The top half of a small folding quadcopter's body carries its arms and circuit board and roofs its battery. Datum, in mm: aircraft centre, x right, y forward, z up from the ground.

- Lower shell: joint at z 19; 1.4 mm screws from below at (±15, 46), (±19.8, -54).
- Arms: vertical axes at (±40.6, ±48.7). Roots are 9.6 wide, z 17.1 to 25.3, and end in a round barrel with 0.6 beads for the detent spring. Their bore is 4.0 through the top 2 mm and about 7.4 below, where the lower shell's spigot bears up to z 19 and the motor's leads pass. They open 29° off x and fold 118° inward. A 1.7 mm screw from below closes each pivot at z 17.
- Detent spring: 3.3 square eye, 16.9 inboard along the open arm, 2.6 toward folding, turned 31°.
- Board: 28 x 48, z 25 to 25.8, holes at (±11.2, 24.3), (±11.2, -8).
- Battery: slides in from the tail, 32.4 wide, top z 20.2 with 2 mm chamfers.
- Top panel: screws at (0, 24), (0, -46).
- Motor leads: two of 0.6 from each arm, down through its pivot, inboard at z 16.3, then along the body at x ±19.5 to the board.
- Grille: fills the nose from y 56.5, up to z 31.3; its 1.1 thick ears are pressed on the screw posts at (±15, 46).
- Knock: 21 N, 34.2 from an axis, toward open.
- 200,000 a year.

This shell has many small interfaces and must stay light, so it is injection moulded in ABS. The back is about 0.9 mm thick and its sides 1.1 mm; the hips and shoulders have 0.9 mm sides and tops of 1.0 to 1.1 mm. The arm slots, posts and ribs face down toward the joint, so one core forms them.

At each hinge a 3.6 mm post hangs through the arm's bore to z 17, where the pivot screw enters it. The knock gives 21 x 34.2 = 718 N·mm. The open stop works at most 5 mm from the axis and so takes at least 144 N. That is why it is a solid corner of the shoulder. A 3.4 mm square peg holds the detent spring by a light press.

Over the battery, ribs follow the pack's chamfers, so a pack put in upside down meets them with its square corners. Ramps on the cross ribs lead the pack under. The board's four bosses end at z 25.8 and are tied to the side walls by ribs.

CAD program (build123d, mm):

```python
"""Upper shell."""

import math
from functools import cache
from build123d import *

CUT, KEEP = Mode.SUBTRACT, Mode.INTERSECT
WALL = 0.9
DRAFT = 1.0
FINE_DRAFT = 0.8
SIDE = 1.24
RIB = 1.1
BODY_PILOT = 1.35
SMALL_PILOT = 1.1
SMALL_HOLE = 1.6
SMALL_BOSS = 3.0
HINGE_X = 40.6
HINGE_Y = 48.7
ARM_ANGLE = 29
FOLD = 118
CORNERS = {"front right": (1, 1), "front left": (-1, 1), "rear left": (-1, -1), "rear right": (1, -1)}
SEAM_Z = 19
DECK_Z = 30
BROW_Z = 31.4
CHEEK_Y = 56.4
TAIL = [(0, -68.9, 60), (12.2, -68, 1.5)]
CANOPY = [(13.2, -65, 0), (13.6, -56.5, 6), (20.7, -48.5, 6)]
HOOD = [(23.3, 7.5, 0), (28.1, 14.3, 0), (28, 35, 100), (27.1, 54.3, 0)]
NOSE = [(21.3, 63.3, 30), (14.2, 69.8, 4), (0, 70.4, 100)]
HIPS = [(12.6, -66.9, 0), (23.8, -65, 6), (25.5, -50, 60), (27.6, -25.5, 12), (22.4, -13, 0)]
CROWN = [(-72, 35.6, 12.1, 0.33), (-48, 36.9, 13.2, 0.33), (-24, 37.8, 14.8, 0.34), (0, 37.8, 15.8, 0.33),
         (24, 36.8, 16.3, 0.29), (48, 35.1, 16, 0.21), (72, 33.1, 14.2, 0.16)]
PANEL = [(12.8, -51.4, 3), (25, -38.5, 0), (26, 0, 0), (16.2, 29.2, 3.5)]
PANEL_SCREWS, PANEL_SEAT_Z, PANEL_THICK = [(0, 24), (0, -46)], 31.1, 1
NOSE_SCREWS = [(x, 46) for x in (-15, 15)]
TAIL_SCREWS = [(x, -54) for x in (-19.8, 19.8)]
SHOULDER = [(1, -8.1, 1.5), (6, -4, 1.5), (6, 4, 1.5), (1, 8.1, 1.5), (-24, 10.7, 0), (-24, -10.7, 0)]
RIDGE = [(3.5, -2.9, 3.1), (3.5, 2.9, 3.1), (-23, 7, 0), (-23, -7, 0)]
JAW_LOW = 17
JAW_HIGH = 25.4
SHOULDER_Z = 27
RIDGE_Z = 28
PIVOT_D = 3.6
FORK, FORK_SLOT, LEAD_Z = [(-6.5, -1.6, 0), (-6.5, 2, 0), (-7.7, 1.35, 0), (-7.7, -2, 0)], 1.3, 16.3
NOSE_ANGLE = 121
BEAD_HEIGHT = 0.6
LEAF_LENGTH = 15.8
LEAF_ROOT = 2.2
LEAF_HEIGHT = 5
LEAF_Z = 22.6
PEG = 3.4
NECK_W = 9.6
EAR = 1.1
CASE_HALF = 16.2
CASE_SEAM = 15
CASE_TOP = 20.2
CASE_FRONT = 16
CASE_KEY = 2  # chamfer round the lid: it leads the pack in, and the bay's matching corners refuse a pack that is upside down
BAY_PLAY = 0.25
BAY_HALF = CASE_HALF + BAY_PLAY
BAY_TOP = CASE_TOP + BAY_PLAY
HOLD_DOWN_Y, HOLD_DOWN_X, HOLD_DOWN_Z, RAMP, MOUTH_END_Y = (6, -27), 14.5, 19.6, (4.5, 2.8), -57
BOARD = (28, 48, 0.8)
BOARD_Z = 25
BOARD_SCREWS = [(x, y) for y in (24.3, -8) for x in (-11.2, 11.2)]
BOARD_TOP = BOARD_Z + BOARD[2]
LEAD_X = 19.5


def polar(radius, angle):
    return Vector(radius * math.cos(math.radians(angle)), radius * math.sin(math.radians(angle)))


def lean(height, draft=DRAFT):
    return abs(height) * math.tan(math.radians(draft))


def both_sides(half):
    """A whole plan from its right half."""
    return half + [(-x, y, r) for x, y, r in half[::-1] if x]


def oblong(x0, x1, y0, y1, radius=0):
    return [(x0, y0, radius), (x1, y0, radius), (x1, y1, radius), (x0, y1, radius)]


def plan(corners, z=0, inset=0):
    """A face at height z from corners (x, y, radius), drawn in by inset."""
    points = [Vector(x, y, z) for x, y, _ in corners]
    sense = math.copysign(1, sum(a.cross(b).Z for a, b in zip(points, points[1:] + points[:1])))
    ends, edges = [], []
    for k, point in enumerate(points):
        a, b = (point - points[k - 1]).normalized(), (points[(k + 1) % len(points)] - point).normalized()
        turn, inward = math.atan2(a.cross(b).Z, a.dot(b)) * sense, Vector(0, 0, sense).cross(a + b).normalized()
        point += inward * (inset / math.cos(turn / 2))
        radius = corners[k][2] and max(corners[k][2] - math.copysign(1, turn) * inset, 0.2)
        run, rise = radius * abs(math.tan(turn / 2)), math.copysign(radius * (1 / math.cos(turn / 2) - 1), turn)
        ends.append((point - a * run, point + inward * rise, point + b * run))
    for (start, middle, end), following in zip(ends, ends[1:] + ends[:1]):
        if (end - start).length > 1e-6:
            edges.append(Edge.make_three_point_arc(start, middle, end))
        edges.append(Edge.make_line(end, following[0]))
    return Face(Wire(edges))


def drafted(corners, z0, z1, inset=0, draft=DRAFT):
    """A plan carried from z0 to z1, narrowing by its draft on the way."""
    with BuildPart() as solid:
        if draft:
            loft([plan(corners, z0, inset), plan(corners, z1, inset + lean(z1 - z0, draft))], ruled=True)
        else:
            extrude(plan(corners, z0, inset), abs(z1 - z0), dir=(0, 0, z1 - z0))
    return solid.part


def slab(corners, z0, z1, inset=0):
    return drafted(corners, z0, z1, inset, 0)


def turned(profile):
    """A body of revolution about z from (diameter, z) points."""
    with BuildPart() as solid:
        with BuildSketch(Plane.XZ):
            Polygon(*[(d / 2, z) for d, z in profile], align=None)
        revolve(axis=Axis.Z)
    return solid.part


def pin(d, z0, z1, draft=0):
    """A boss or bore of diameter d at its tip z0, widening by its draft to its root z1."""
    return turned([(0, z0), (d, z0), (d + 2 * lean(z1 - z0, draft), z1), (0, z1)])


def pilot(d, mouth, bottom, draft=0):
    """A hole with a lead-in at its mouth; with draft, d is its diameter half way down."""
    way, taper = math.copysign(0.3, bottom - mouth), lean(bottom - mouth, draft)
    return turned([(0, mouth), (d + taper + 0.4, mouth), (d + taper, mouth + way), (d - taper, bottom), (0, bottom)])


def along_y(solid):
    """Lays a solid that was drawn along z with its z to +y; its y then points down."""
    return solid.rotate(Axis.X, -90)


def along_x(solid):
    """Lays a solid that was drawn along z with its z to +x, its x to +y and its y up."""
    return Plane.YZ.location * solid


def from_front(corners, y0, y1, inset=0, draft=DRAFT):
    """A front view (x, z, radius) carried from y0 to y1."""
    return along_y(drafted([(x, -z, r) for x, z, r in corners], y0, y1, inset, draft))


def between(table, x):
    """The value at x in a table of (x, value, ...) rows."""
    a, b = next(((a, b) for a, b in zip(table, table[1:]) if x <= b[0]), table[-2:])
    return a[1] + (b[1] - a[1]) * (x - a[0]) / (b[0] - a[0])


def hinge(sx, sy):
    return Pos(sx * HINGE_X, sy * HINGE_Y) * Rot(0, 0, sy * (90 - sx * (90 - ARM_ANGLE)))


def at_hinges(solid):
    """A shoulder's feature at all four corners."""
    return [hinge(sx, sy) * (solid if sx == sy else solid.mirror(Plane.XZ)) for sx, sy in CORNERS.values()]


def left_and_right(solid):
    return [solid, solid.mirror(Plane.YZ)]


BACK_PLAN = both_sides(TAIL + CANOPY + HOOD + NOSE)
HIP_PLAN = both_sides(HIPS + [(18, -8, 0)])
PANEL_PLAN = both_sides(PANEL)


@cache
def crown(depth):
    """All that lies under the faceted back, lowered by depth."""
    with BuildPart() as solid:
        for y, z, half, slope in CROWN:
            with BuildSketch(Plane.XZ.offset(-y)):
                Polygon(*[p[:2] for p in both_sides([(34, 10, 0), (34, z - depth - slope * (34 - half), 0), (half, z - depth, 0)])], align=None)
        loft()
    return solid.part


@cache
def upper_skin(depth):
    """The body above the seam with its shoulders, at a depth under its surface."""
    with BuildPart() as hips:
        add(drafted(HIP_PLAN, SEAM_Z, DECK_Z - 1.15 * depth, depth))
        if not depth:
            chamfer(hips.edges().group_by(Axis.Z)[-1], 0.5)
    with BuildPart() as shoulder:
        add(drafted(SHOULDER, SEAM_Z, SHOULDER_Z - 1.2 * depth, depth))
        if not depth:
            chamfer(shoulder.edges().group_by(Axis.Z)[-1], 0.5)
            add(drafted(RIDGE, SHOULDER_Z, RIDGE_Z, draft=38))
        else:
            with BuildPart():
                add(drafted(RIDGE, SHOULDER_Z - 1.2 * depth, RIDGE_Z - 1.2 * depth, 0.7 * depth, 38))
                add(slab(oblong(-4.5, 10, -10, 10), SEAM_Z, 40), mode=CUT)
    with BuildPart() as skin:
        add(drafted(BACK_PLAN, SEAM_Z, 40, SIDE * depth))
        add(crown(1.05 * depth), mode=KEEP)
        add(hips.part)
        add(at_hinges(shoulder.part))
    return skin.part


def jaw(z0, z1, draft, play=0):
    """The room in which an arm's neck swings; its two walls are the arm's stops."""
    side, run = polar(NECK_W / 2, -FOLD - 90), polar(18, -FOLD)
    corners = [(0, NECK_W / 2, 0), (side.X, side.Y, 0), (side.X + run.X, side.Y + run.Y, 0), (10, -16, 0), (10, NECK_W / 2, 0)]
    return drafted(corners, z0, z1, -0.02 - play, draft)


def fold_stop(start, z0, z1, draft):
    """The wall across a shoulder that the folded neck lies against."""
    with BuildPart() as wall:
        add(drafted(oblong(start, 16, -NECK_W / 2 - 1.2 * WALL, -NECK_W / 2 + 0.4), z0, z1, 0, draft).rotate(Axis.Z, -FOLD))
        add(slab(SHOULDER, 0, 40, WALL / 2), mode=KEEP)
    return wall.part


def open_stop():
    """A solid corner behind the edge that the open neck lies against; the barrel's beads pass inside it."""
    with BuildPart() as corner:
        add(drafted(oblong(-1, 8, NECK_W / 2 - 0.5, 10), SEAM_Z, SHOULDER_Z - WALL / 2, 0, -FINE_DRAFT))
        add(slab(SHOULDER, 0, 40, WALL / 2), mode=KEEP)
        add(pin(NECK_W + 2 * BEAD_HEIGHT + 0.3, SHOULDER_Z, SEAM_Z - 1, FINE_DRAFT), mode=CUT)
    return corner.part


def lead_fork():
    """Holds a motor's leads on the shoulder's centre line, just under the barrel's rim, while the lower shell goes on."""
    with BuildPart() as fork:
        add(drafted(FORK, LEAD_Z - 1.2, RIDGE_Z - WALL / 2, 0, -0.6))
        add(along_x(slab(both_sides([(FORK_SLOT / 2 + 0.2, LEAD_Z - 1.3, 0), (FORK_SLOT / 2, LEAD_Z + 0.4, 0)]), -10, 0)), mode=CUT)
    return fork.part


def detent_place():
    """The middle of the detent's eye; its leaf runs along +x to the barrel, which lies to -y."""
    return Rot(0, 0, NOSE_ANGLE - 90) * Pos(-LEAF_LENGTH, NECK_W / 2 + BEAD_HEIGHT + LEAF_ROOT / 2, LEAF_Z)


def panel_recess(depth, outset):
    with BuildPart() as recess:
        add(slab(PANEL_PLAN, DECK_Z + 1, 42, -outset))
        add(crown(depth), mode=CUT)
    return recess.part


def nose_opening():
    return drafted(oblong(-32, 32, CHEEK_Y, 75), BROW_Z, SEAM_Z - 1, 0, -FINE_DRAFT)


def bay_roof(front):
    """The room of the battery's lid, from the tail to that y."""
    key = CASE_KEY + 0.2
    return from_front(both_sides([(BAY_HALF, CASE_SEAM, 0), (BAY_HALF, BAY_TOP - key, 0), (BAY_HALF - key, BAY_TOP, 0)]), -72, front, draft=0)


def panel_cup():
    return pin(SMALL_BOSS + 0.3, PANEL_SEAT_Z, 39, DRAFT)


@cache
def make_upper_shell():
    with BuildPart() as room:
        add(upper_skin(WALL))
        add(panel_recess(PANEL_THICK + 1.15 * WALL, WALL), mode=CUT)
    with BuildPart() as opening:  # under the top panel
        add(slab(both_sides([(11.8, -49.6, 2), (18.8, -42, 2), (18.4, 10, 6), (15.7, 21.5, 2)]), DECK_Z + 2, 42))
        with Locations(*PANEL_SCREWS):
            add(slab(oblong(-4, 4, -4, 4, 2), 0, 45), mode=CUT)
        for y in HOLD_DOWN_Y:
            add(left_and_right(slab(oblong(HOLD_DOWN_X - 0.5, 25, y - RAMP[0] - 1, y + 1.5), 0, 45)), mode=CUT)
        x, y = BOARD_SCREWS[-1]
        add(left_and_right(slab(oblong(x - 2.2, 25, y - 2.2, y + 2.2, 2), 0, 45)), mode=CUT)
    with BuildPart() as ribs:
        # The battery's roof: a rail from the mouth, and two cross ribs that each begin with a ramp
        rail, (run, rise) = (HOLD_DOWN_X, HOLD_DOWN_X + RIB), RAMP
        add(drafted(oblong(*rail, -68, MOUTH_END_Y), HOLD_DOWN_Z, 39, 0, -0.6))
        for y in HOLD_DOWN_Y:
            with BuildPart():
                add(drafted([(rail[0], y - run, 0), (rail[1], y - run, 0), (rail[1], y - RIB / 2, 0), (28, y - RIB / 2, 0), (28, y + RIB / 2, 0), (rail[0], y + RIB / 2, 0)], HOLD_DOWN_Z, 39, 0, -0.6))
                add(along_x(slab([(y - 0.8, HOLD_DOWN_Z, 0), (y - run - 0.8, HOLD_DOWN_Z + rise, 0), (y - run - 0.8, HOLD_DOWN_Z, 0)], 0, 30)), mode=CUT)
        # A slot in the rear rib holds a motor's leads outside the battery's way
        y = HOLD_DOWN_Y[1]
        add(Pos(LEAD_X, 0) * from_front(both_sides([(FORK_SLOT / 2 + 0.3, SEAM_Z, 0), (FORK_SLOT / 2, BOARD_Z - 0.4, 0)]), y - 1, y + 1, draft=0), mode=CUT)
        # The flight board's bosses, each tied to the side wall
        for x, y in BOARD_SCREWS[1::2]:
            add(drafted(oblong(x, 28, y - RIB / 2, y + RIB / 2), DECK_Z + 1, 39, 0, -0.6))
            add(Pos(x, y) * pin(SMALL_BOSS, BOARD_TOP, 39, FINE_DRAFT))
            add(Pos(x, y) * pilot(SMALL_PILOT, BOARD_TOP, BOARD_TOP + 5.2, FINE_DRAFT), mode=CUT)
        add(upper_skin(WALL / 2), mode=KEEP)
        add(panel_recess(PANEL_THICK + 0.55 * WALL, WALL / 2), mode=CUT)
    with BuildPart() as shell:
        add(upper_skin(0))
        add(panel_recess(PANEL_THICK, 0), mode=CUT)
        add(room.part, mode=CUT)
        add(opening.part, mode=CUT)
        add(left_and_right(ribs.part))
        add(nose_opening(), mode=CUT)
        add(bay_roof(CASE_FRONT), mode=CUT)
        # Hinges: stops, the leads' fork, thrust face, pivot post and the detent's peg
        with BuildPart():
            add(at_hinges(fold_stop(4, SEAM_Z, RIDGE_Z, -FINE_DRAFT)))
            add(at_hinges(detent_place() * drafted(oblong(-PEG / 2 - 0.5, PEG / 2 + 0.5, -PEG / 2 - 0.1, PEG / 2 + 0.1), LEAF_HEIGHT / 2, 14, 0, -FINE_DRAFT)))
            add(upper_skin(WALL / 2), mode=KEEP)
        add(at_hinges(open_stop()))
        add(at_hinges(jaw(SEAM_Z, JAW_HIGH, DRAFT)), mode=CUT)
        add(at_hinges(lead_fork()))
        add(at_hinges(slab(oblong(-4, 5.4, -4.4, 4.4, 3), JAW_HIGH, SHOULDER_Z - 0.6)))
        add(at_hinges(pin(PIVOT_D, JAW_LOW, JAW_HIGH, FINE_DRAFT)))
        add(at_hinges(pilot(BODY_PILOT, JAW_LOW, JAW_LOW + 6, FINE_DRAFT)), mode=CUT)
        with BuildPart(mode=Mode.PRIVATE) as peg:
            add(slab(oblong(-PEG / 2, PEG / 2, -PEG / 2, PEG / 2), -0.5, LEAF_HEIGHT / 2))
            chamfer(peg.edges().group_by(Axis.Z)[0], 0.3)
            add(pin(1.2, LEAF_HEIGHT / 2, -0.5, DRAFT), mode=CUT)
        add(at_hinges(detent_place() * peg.part))
        # Screw posts, and cups for the top panel's bosses. The grille's ears are pressed on the nose posts, up to a rib
        with Locations(*NOSE_SCREWS):
            add(drafted(oblong(-2.3, 2.3, -RIB / 2, RIB / 2), SEAM_Z + EAR, 34.4, 0, -0.6))
        for places, low, high in ((NOSE_SCREWS, SEAM_Z, 34.6), (TAIL_SCREWS, SEAM_Z - 0.6, DECK_Z - 0.5)):
            with Locations(*places):
                add(pin(SMALL_BOSS, low, high, 0.6))
                add(pilot(SMALL_PILOT - 0.05, low, low + 5, FINE_DRAFT), mode=CUT)
        for x, y in PANEL_SCREWS:
            with Locations((x, y)):
                add(pin(SMALL_BOSS + 0.3 + 2 * WALL, PANEL_SEAT_Z - WALL, between(CROWN, y) - 1.6, DRAFT))
                add(panel_cup(), mode=CUT)
                add(pin(SMALL_HOLE, PANEL_SEAT_Z - 2, PANEL_SEAT_Z), mode=CUT)
    return shell.part


result = make_upper_shell()
```
